A 56 g folding drone needs its front right motor arm, 200,000 a year. From the hinge axis and the seat under the root: the arm turns on a 3.4 mm post, below ribs 5.0 mm up. The motor axis is 42.7 mm out; the motor, 7 x 16 mm and hot in use, has its shoulder 10.6 mm up. Two 0.6 mm leads must pass the post at every angle. Open, the front edge meets a stop 4.2 mm from the axis, 4.5 mm at 6 mm out. Folded 113 degrees clockwise from above, the arm meets the body's side, 1.2 mm inboard of the axis, from 10 mm behind it. A spring nose, 0.6 mm high with 52 degree flanks, bears on the root 196 degrees clockwise of the open arm. A cover below has a 2.6 mm hook beyond the motor and a screw 21.5 mm out, 0.3 mm from the centreline toward the front edge. Lift is 0.21 N; misuse, 5 N sideways at the motor.

I mould the arm in ABS as a channel open below, with 1.2 mm walls, so the leads lie inside and the cover hides them. The root is 4.8 mm high, which leaves 0.2 mm to turn in, and has a 3.6 mm bore. A 5.5 mm sleeve under it keeps the leads off the post and takes the lift's 9 mN m on the seat. The leads leave by a window in the lowest 2 mm.

Misuse puts 5 x 42.7 / 6 = 36 N on the open stop. The wall there is about 2 mm thick, backed by the solid root and a rib. The opposite edge is only 2.4 mm from the centreline between 7 and 14.8 mm out, so the arm can fold fully. Two notches, 113 degrees apart, take the spring.

The motor pushes up against a 1.2 mm lip, gripped by four crush ribs that measure 6.8 mm across. Four slots cool it. A bar beyond the sleeve catches the cover's hook.

The model, in FreeCAD:

```python
"""Front right arm."""

import math
import FreeCAD as App
import Part
from FreeCAD import Vector

THIN = 1.0
THICK = 1.2
DRAFT, ROUND_DRAFT, RIB_DRAFT = 1.0, 0.8, 0.6  # degrees
FIT, PLAY, LEAD_IN = 0.05, 0.2, 0.3  # gap at a seam, gap at a moving face, chamfer
FAR = 60  # reach of a cut that runs right through
ARM_SCREW_L = 3.5
PILOT_D = 1.1
BOSS_D = 3.2
MOTOR_D = 7
LEAD_D = 0.6
LENGTH, ANGLE, FOLD, HUB = 42.7, -30, 113, 4.2
SCREW, WINDOW, STOP_RIBS, SLOTS_AT = (21.5, -0.3), (37, 225), (4.3, 6.8), 8
OUTLINE = [(0, -4.2), (6, -4.5), (42.7, -3.1), (42.7, 4.5), (16.5, 3.2), (14.8, 2.4), (7, 2.4), (0, 4.1)]
ARM_H = 4.8
HUB_BORE = 3.6
HUB_CEILING = 2
HUB_SLEEVE_D = 5.5
STOP_RIB_END = 0.6  # ribs behind the face that meets the open stop leave a way for the leads
STOP_PAD = [(0.5, -5), (2.4, -2.4), (6.4, -2.4), (10.5, -5)]  # thickens the front arm's wall there
ARM_SPOT_DEPTH = 0.3  # under the screw's head
DETENT_AT, DETENT_DEPTH, DETENT_FLANK, DETENT_TIP = 166, 0.6, 52, 0.25  # the nose's bearing from the hinge, its lift, its flanks' slope and half its land
POD_TOP, SLEEVE_D, LIP_D = 11.8, 9.1, 4.4
BAND_D, BAND_Z = 9.6, (1.7, 4.9)
MOTOR_Z = POD_TOP - THICK  # the can's shoulder
CRUSH_RIB_D, MOTOR_GRIP, GRIP_L = 0.8, 0.2, 3  # ribs in the sleeve, their interference on the can, and the seat's straight length
SLOT_W, SLOT_DEPTH, SLOT_ROOT_R, SLOTS = 1.9, 4.3, 3.2, 4
CUP_D = 9.1
DUCT_R, DUCT_W, BEAM_END = 6.6, 3.6, 2.8
LOOP_W, LOOP_R, LOOP_Z = 4.9, (4.85, 5.9), (1.0, 2.2)  # the latch's loop on the arm
LOOP_CORNER = 0.8
HOOK_W = 2.6
HOOK_TOP = 3.4

ORIGIN, UP = Vector(0, 0, 0), Vector(0, 0, 1)


def tan(degrees):
    return math.tan(math.radians(degrees))


def polar(r, degrees):
    return r * math.cos(math.radians(degrees)), r * math.sin(math.radians(degrees))


def span(x0, x1, y0, y1):
    return [(x0, y0), (x1, y0), (x1, y1), (x0, y1)]


def polygon_face(points):
    return Part.Face(Part.makePolygon(points + points[:1]))


def shrunk(points, by):
    """The outline moved inward, with sharp corners."""
    corners = [Vector(x, y, 0) for x, y in points]
    pairs = list(zip(corners, corners[1:] + corners[:1]))
    turn = math.copysign(1, sum(a.cross(b).z for a, b in pairs))
    normals = [Vector(0, 0, turn).cross(b - a).normalize() for a, b in pairs]
    moved = [p + (m + n) * (by / (1 + m.dot(n))) for p, m, n in zip(corners, normals[-1:] + normals, normals)]
    return [(p.x, p.y) for p in moved]


def block(points, z0, z1, draft=0, inset=0, at=None):
    """An outline drawn from z0 to z1, narrowing toward z1 by the draft. It has its true size at height at."""
    slope = math.copysign(tan(draft), (z1 - z0) * draft)
    rings = [[Vector(x, y, z) for x, y in shrunk(points, inset + slope * (z - (z0 if at is None else at)))] for z in (z0, z1)]
    sides = [[rings[0][k - 1], rings[0][k], rings[1][k], rings[1][k - 1]] for k in range(len(points))]
    return Part.makeSolid(Part.makeShell([polygon_face(ring) for ring in rings + sides]))


def along_y(points, y0=-FAR, y1=FAR):
    return polygon_face([Vector(x, y0, z) for x, z in points]).extrude(Vector(0, y1 - y0, 0))


def turned(profile, x=0, y=0, arc=360, facing=0):
    """An (r, z) outline revolved about an upright axis."""
    c, s = polar(1, facing - arc / 2)
    face = polygon_face([Vector(x + r * c, y + r * s, z) for r, z in profile])
    return face.revolve(Vector(x, y, 0), UP, arc)


def pin(at, d, z0, z1, draft=0, tip=0, mouth=0):
    """A round pin or core pin from z0 to z1. tip: chamfer on its end; mouth: flare at its root."""
    way, r = math.copysign(1, z1 - z0), d / 2
    end = r - abs(z1 - z0) * tan(draft)
    root = [(r + mouth, z0), (r, z0 + way * mouth)] if mouth else [(r, z0)]
    nose = [(end, z1 - way * tip), (end - tip, z1)] if tip else [(end, z1)]
    return turned([(0, z0), *root, *nose, (0, z1)], *at)


def arm_plan(inset, z0, z1):
    """Hub and beam."""
    hub = pin((0, 0), 2 * (HUB - inset), 0, z1, ROUND_DRAFT)
    outline = [(x + inset * (x == LENGTH) - (inset - 0.01) * (x == 0), y) for x, y in OUTLINE]
    return hub.fuse(block(outline, z0, z1, RIB_DRAFT, inset + 0.01, 0)).removeSplitter()


def at_pod(shape):
    return shape.translated(Vector(LENGTH, 0, 0))


def radial_slot(width, z0, z1, r0):
    """A slot through a round wall, open at z0 and round at z1."""
    way = math.copysign(1, z1 - z0)
    a, b = Vector(r0, width / 2, z1 - way * width / 2), Vector(r0, -width / 2, z1 - way * width / 2)
    flare = width / 2 + abs(z1 - z0) * tan(DRAFT)
    c, d = Vector(r0, -flare, z0), Vector(r0, flare, z0)
    outline = Part.Wire([
        Part.Arc(a, Vector(r0, 0, z1), b).toShape(),
        Part.LineSegment(b, c).toShape(),
        Part.LineSegment(c, d).toShape(),
        Part.LineSegment(d, a).toShape(),
    ])
    return Part.Face(outline).extrude(Vector(3, 0, 0))


def sector(r0, r1, z0, z1, start, end):
    return turned(span(r0, r1, z0, z1), arc=end - start, facing=(start + end) / 2)


def lead_window():
    """Lets the motor's leads out of the hub at every angle of the hinge."""
    window = sector(HUB_BORE / 2 + PLAY, HUB + 1.2, -1, HUB_CEILING, *WINDOW)
    return window.fuse(sector(HUB_BORE / 2 + PLAY, HUB_SLEEVE_D / 2 + 2 * LEAD_D, -1, HUB_CEILING, 0, 90)).removeSplitter()


def hub_foot():
    """Stands on the seat inboard of the post, where the rotor's lift presses the hub down."""
    return [pin((0, 0), HUB_SLEEVE_D, 0, HUB_CEILING), sector(1, HUB - THIN, 0, HUB_CEILING, WINDOW[1], 280)]


def detent_notches():
    """One for the open arm and one for the folded."""
    floor, mouth = HUB - DETENT_DEPTH - 2 * FIT, HUB + PLAY
    half = lambda r: DETENT_TIP + (r - HUB + DETENT_DEPTH) / tan(DETENT_FLANK)
    notch = block([(floor, half(floor)), (floor, -half(floor)), (mouth, -half(mouth)), (mouth, half(mouth))], HUB_CEILING, ARM_H + 1, -RIB_DRAFT, at=ARM_H - 1.5)
    return [notch.rotated(ORIGIN, UP, DETENT_AT - ANGLE - turn) for turn in (0, FOLD)]


def motor_seat():
    """Takes a 7 mm coreless motor. Crush ribs in it grip the can."""
    r = MOTOR_D / 2
    return turned([(0, BAND_Z[0]), (r + 0.1 + LEAD_IN, BAND_Z[0]), (r + 0.1, BAND_Z[0] + LEAD_IN), (r, MOTOR_Z - GRIP_L), (r, MOTOR_Z), (0, MOTOR_Z)])


def latch_loop():
    x0, x1, y1 = MOTOR_D / 2, LOOP_R[1], LOOP_W / 2
    z0, z1 = LOOP_Z[0], BAND_Z[1] - 0.2
    taper = (z1 - z0) * tan(DRAFT)
    # a wedge narrows along its y, so it is drawn as (y, z, x) and then turned upright
    loop = Part.makeWedge(-y1, z0, x0, x0 + taper, -y1 + taper, y1, z1, x1, x1 - taper, y1 - taper)
    loop = loop.rotated(ORIGIN, Vector(1, 1, 1), 120)
    loop = loop.makeFillet(LOOP_CORNER, [e for e in loop.Edges if e.BoundBox.ZLength > 1 and e.CenterOfMass.x > x1 - 0.5])
    return loop.cut(along_y([(x1 + 1, HOOK_TOP - 1), (x1 + 1, BAND_Z[1] + 1), (x0, BAND_Z[1] + 1)]))


def left_arm():
    band = pin((0, 0), BAND_D, *BAND_Z, DRAFT, 0.15)
    sleeve_h = POD_TOP - BAND_Z[1] + 1
    sleeve = Part.makeCone(SLEEVE_D / 2, SLEEVE_D / 2 - sleeve_h * tan(ROUND_DRAFT), sleeve_h, Vector(0, 0, BAND_Z[1] - 1))
    sleeve = sleeve.makeFillet(0.4, [e for e in sleeve.Edges if e.CenterOfMass.z > POD_TOP - 0.01])
    pod = band.fuse(sleeve).fuse(latch_loop()).removeSplitter()
    slot = radial_slot(SLOT_W, POD_TOP + 1, POD_TOP - SLOT_DEPTH, SLOT_ROOT_R)
    for k in range(SLOTS):
        pod = pod.cut(slot.rotated(ORIGIN, UP, SLOTS_AT + k * 360 / SLOTS))

    rib_r = (MOTOR_D - MOTOR_GRIP + CRUSH_RIB_D) / 2
    bore = motor_seat().cut([
        pin(polar(rib_r, SLOTS_AT + (2 * k + 1) * 180 / SLOTS), CRUSH_RIB_D, MOTOR_Z, BAND_Z[0] + LEAD_IN, tip=LEAD_IN)
        for k in range(SLOTS)
    ])
    bore = bore.fuse([
        pin((0, 0), LIP_D, MOTOR_Z, POD_TOP + 1),
        pin((0, 0), CUP_D + 2 * FIT, -1, BAND_Z[0]),
        block(span(-BEAM_END, BEAM_END, -FAR, FAR), -1, BAND_Z[0]),
        block(span(0, LOOP_R[0], -HOOK_W / 2 - PLAY, HOOK_W / 2 + PLAY), -1, HOOK_TOP + PLAY),
        block(span(LOOP_R[0] - FIT, FAR, -HOOK_W / 2 - PLAY, HOOK_W / 2 + PLAY), LOOP_Z[1], BAND_Z[1] + 1),
        block(span(-DUCT_R, 0, -DUCT_W / 2 + THIN, DUCT_W / 2 - THIN), 0, ARM_H - THICK),
    ]).removeSplitter()

    across, (first, second) = (-FAR, -STOP_RIB_END), STOP_RIBS
    channel = arm_plan(THICK, -1, ARM_H - THICK).cut([
        pin((0, 0), 2 * HUB, HUB_CEILING, ARM_H),
        pin(SCREW, BOSS_D, ARM_H, THIN, DRAFT),
        block(span(0, first + THIN / 2, *across), 0, ARM_H, -RIB_DRAFT),  # the hub is solid as far as the first rib
        block(span(second - THIN / 2, second + THIN / 2, *across), THIN + 2 * FIT, ARM_H, -RIB_DRAFT),
        block(STOP_PAD, ARM_H, -1, RIB_DRAFT, at=0),
        at_pod(pin((0, 0), SLEEVE_D + 0.1, BAND_Z[0], POD_TOP)),
    ])

    beam = arm_plan(0, 0, ARM_H).fuse(at_pod(pod)).removeSplitter()
    beam = beam.cut([channel, at_pod(bore), lead_window()]).removeSplitter()
    beam = beam.fuse(hub_foot()).removeSplitter()
    beam = beam.cut([pin((0, 0), HUB_BORE, ARM_H, 0, mouth=LEAD_IN), pin((0, 0), HUB_BORE, 0, 1, mouth=0.15), *detent_notches()])
    beam = beam.cut(pin(SCREW, PILOT_D, THIN, ARM_SPOT_DEPTH + ARM_SCREW_L + 0.5))
    return beam.removeSplitter()


part = left_arm()

result = part.mirror(ORIGIN, Vector(0, 1, 0))
Part.show(result)
```
